Between a robot arm's foot and the steel deck of its cabinet goes this part, which sets the arm's place and direction. All from the arm's axis: the foot is 245 mm across, with six 11 mm holes on a 210 mm circle from 0° and, for 8 mm dowels, a hole at 90° and a slot at 270° on the same circle, both 10 mm deep; the deck is 504 mm wide and has eight M12 threads at ±150 mm and 0 in x and y, and a 130 mm hole through which a hand reaches the arm's plug. The arm tips with up to 800 N·m, it should be possible to lift arm and plate off together, and 200 are needed a year indoors.

The foot's bolts go down from above, so the threads belong in this plate. A 15 mm steel plate gives six M10 threads through its full thickness. At 800 N·m the most loaded one carries 800,000 / (3 × 105) = 2.5 kN, well within an M10.

The outline, 350 mm square with 18 mm corners, and the 130 mm middle hole are laser cut. The rest is drilled. Two holes are reamed 0.02 mm under 8 mm, so that dowels press in and stand up into the foot.

The eight M12 screws are countersunk from above. Their rims start 136 mm from the axis and the foot ends at 122.5 mm, so a key reaches them with the arm in place, and arm and plate come off as one. Doing the fine holes here also spares reaming them in the much larger deck.

CAD program (build123d, mm):

```python
"""Arm plate."""

from collections import namedtuple
from functools import cache
from math import cos, radians, sin
from build123d import *

PITCH = {2: 0.4, 3: 0.5, 4: 0.7, 5: 0.8, 6: 1, 8: 1.25, 10: 1.5, 12: 1.75, 16: 2, 20: 2.5}
CLEARANCE = {2: 2.4, 3: 3.4, 4: 4.5, 5: 5.5, 6: 6.6, 8: 9, 10: 11, 12: 13.5}
POINT = 0.3  # length of a 118 degree drill point, in diameters
DOWN = (0, 0, -1)
FOOT_BOLTS = (105, 6, 10, 30)
FOOT_DOWELS = [(0, FOOT_BOLTS[0]), (0, -FOOT_BOLTS[0])]
DOWEL = (8, 16)
ARM_PLATE, ARM_PLATE_BOLTS = (350, 15, 18), 150
CABLE_HOLE = 130  # lets a hand up to the robot cable's plug from behind a side panel
Bore = namedtuple("Bore", "at along d depth tap thread sink ream pitch", defaults=[0, 0, 0, False, 0])


def polar(r, angle, z=0):
    return r * cos(radians(angle)), r * sin(radians(angle)), z


def circle_of(ring, z=0, first=None):
    """Places of a screw ring; it starts half a step off the X axis unless told otherwise."""
    r, count = ring[:2]
    return [polar(r, 360 * k / count + (180 / count if first is None else first), z) for k in range(count)]


def tapped_through(at, along, m, thick, fine=0):
    pitch = fine or PITCH[m]
    return Bore(at, along, m - pitch, thick + 2 * pitch + 0.5, m, thick + 2 * pitch, pitch=fine)


def drills(holes):
    """The room that a list of holes takes."""
    tools = []
    for h in holes:
        r = h.d / 2
        mouth = [(h.sink / 2, -0.1), (h.sink / 2, 0), (r, h.sink / 2 - r)] if h.sink else [(h.tap / 2, -0.1), (h.tap / 2, h.thread), (r, h.thread)] if h.tap else [(r, -0.1)]
        outline = [(0, -0.1), *mouth, (r, h.depth), (0, h.depth + POINT * h.d)]
        tool = Solid.revolve(Face(Wire.make_polygon([(x, 0, z) for x, z in outline])), 360, Axis.Z)
        tools.append(Plane(h.at, z_dir=h.along).location * tool)
    return tools


ARM_PLATE_SCREWS = [(x * ARM_PLATE_BOLTS, y * ARM_PLATE_BOLTS) for x in (-1, 0, 1) for y in (-1, 0, 1) if x or y]


def arm_plate_holes():
    thick = ARM_PLATE[1]
    return ([Bore((x, y, thick), DOWN, CLEARANCE[12], thick + 0.5, sink=2.24 * 12) for x, y in ARM_PLATE_SCREWS]
            + [tapped_through(p, DOWN, FOOT_BOLTS[2], thick) for p in circle_of(FOOT_BOLTS, thick, 0)]
            + [Bore((x, y, thick), DOWN, DOWEL[0] - 0.02, thick + 1.5, ream=True) for x, y in FOOT_DOWELS])


@cache
def make_arm_plate():
    side, thick, corner = ARM_PLATE
    with BuildPart() as part:
        with BuildSketch():
            RectangleRounded(side, side, corner)
            Circle(CABLE_HOLE / 2, mode=Mode.SUBTRACT)
        extrude(amount=thick)
        add(drills(arm_plate_holes()), mode=Mode.SUBTRACT)
    return part.part


result = make_arm_plate()
```
